A launch vehicle holds a drone down with a hook until release. This part carries the hook and its servo on the side of the vehicle's frame. Datum: the hook's pivot, u up, v forward; mm.

- Frame: 40 mm square tubes with flush side faces. One runs level and takes M8 bolts at (32, -48) and (32, -128). The other is upright and takes one at (-191, -128). Between them is open space.
- An 8 mm thick catch is clamped on the outer face by the two upper bolts.
- Pivot: a shoulder screw with an M6 thread, 11 long, and a 3 mm jam nut. The hook pulls up with 300 N.
- Servo: shaft at (-68, 0); case 40.4 x 20, centred at (-78, 0), reaching 27 behind its ears. The ears take 2.9 tapping screws at u -103 and -53, v ±5.
- A servo cover is held by two 2.9 tapping screws, at (-70, -62) and (-145, 10).
- Outdoors; 10 a year.

Pivot, servo and bolts must keep their places to each other, so they all go into one flat plate. It is laser-cut from 6 mm 6061 aluminium, then drilled and tapped. A welded bracket would have to be trued afterwards.

The thickness comes from the pivot. Its M6 thread gets 6 mm of metal, one diameter, and the jam nut behind locks it. In the plane of the plate, 300 N at 48 mm from the nearest bolt is only 14 N m, which is little for a plate this deep.

The body stands ahead of the upright tube and reaches below the level one. There the servo's case can pass through a 40.9 x 20.5 mm window without meeting the frame. Two arms reach back to the bolts, and the plate is cut away between them, where there is nothing to bolt to. The bolt holes are 9 mm. The six small holes are tapped M3, because 2.9 tapping screws are meant for sheet of about 2 mm, and in 6 mm of this alloy they can jam and shear before their heads seat. M3 x 8 screws take their place, and pass the 3.2 mm holes in the servo's ears and the cover. The frame's designer is asked to list six of them instead of the tapping screws. The plate is powder-coated, with the threads masked.

The part in FreeCAD (millimetres):

```python
"""Latch plate."""

import FreeCAD as App
import Part
from FreeCAD import Vector

CRADLE_PITCH = 2.5
WHEEL_Y = 1860  # main wheel, just ahead of the centre of gravity
DATUM = (0, 1330, 1856)  # the nose-to-tail line over the main wheel, in flight
LIFT_OFF = 190


def pos(x, y, z):
    return App.Placement(Vector(x, y, z), App.Rotation())


PITCHED = App.Placement(Vector(0, 0, 0), App.Rotation(Vector(1, 0, 0), -CRADLE_PITCH))
CRADLED = pos(0, 0, -LIFT_OFF) * pos(*DATUM) * PITCHED * pos(0, -WHEEL_Y, 0)
KEEL_BOTTOM = -166
LATCH_PIN = (-50, -26)
LINK = 68
SERVO_SEAT = -14.3
SERVO_CASE, SERVO_MID, SERVO_EARS = (40.4, 20), -10.1, [(x, y) for x in (-34.85, 14.65) for y in (-5, 5)]
SQUARE = (40, 40, 2)
CROSSBAR_Z = 1388
HOOK_L = 120
LATCH_PLATE_T = 6
LATCH_BOLTS = [(1320, CROSSBAR_Z), (1400, CROSSBAR_Z), (1400, 1165)]
LATCH_BOX_SCREWS = ((-70, -62), (-145, 10))


def point(place, *at):
    return place.multVec(Vector(*at))


FORK_FRAME = pos(0, WHEEL_Y, KEEL_BOTTOM)
HOOK_AT = point(CRADLED * FORK_FRAME, 0, *LATCH_PIN) + Vector(SQUARE[0] / 2 + LATCH_PLATE_T - SERVO_SEAT, 0, -HOOK_L)


def latch_flat(y, z):
    """A place on the cradle's side, in the latch plate's sketch."""
    return z - HOOK_AT.z, HOOK_AT.y - y


def hole(x, y, radius):
    return Part.makeCylinder(radius, LATCH_PLATE_T + 2, Vector(x, y, -1))


bolts = [latch_flat(*at) for at in LATCH_BOLTS]
top, low, rear = bolts[0][0] + 18, bolts[2][0] - 18, bolts[2][1] - 18
outline = [(top, rear), (top, 26), (-165, 26), (-165, -70), (low, rear + 40), (low, rear), (-150, rear), (-110, -85), (-10, -85), (12, rear)]
wire = Part.makePolygon([Vector(x, y, 0) for x, y in outline + outline[:1]])
plate = Part.Face(wire).extrude(Vector(0, 0, LATCH_PLATE_T))
plate = plate.makeFillet(8, [e for e in plate.Edges if e.BoundBox.ZLength > LATCH_PLATE_T / 2])

cuts = [hole(x, y, 4.5) for x, y in bolts]
cuts.append(hole(0, 0, 3))  # M6
case_l, case_w = SERVO_CASE[0] + 0.5, SERVO_CASE[1] + 0.5
cuts.append(Part.makeBox(case_l, case_w, LATCH_PLATE_T + 2, Vector(SERVO_MID - LINK - case_l / 2, -case_w / 2, -1)))
for x, y in [(y - LINK, z) for y, z in SERVO_EARS] + list(LATCH_BOX_SCREWS):
    cuts.append(hole(x, y, 1.5))  # M3
plate = plate.cut(Part.makeCompound(cuts))

result = plate
Part.show(result)
```
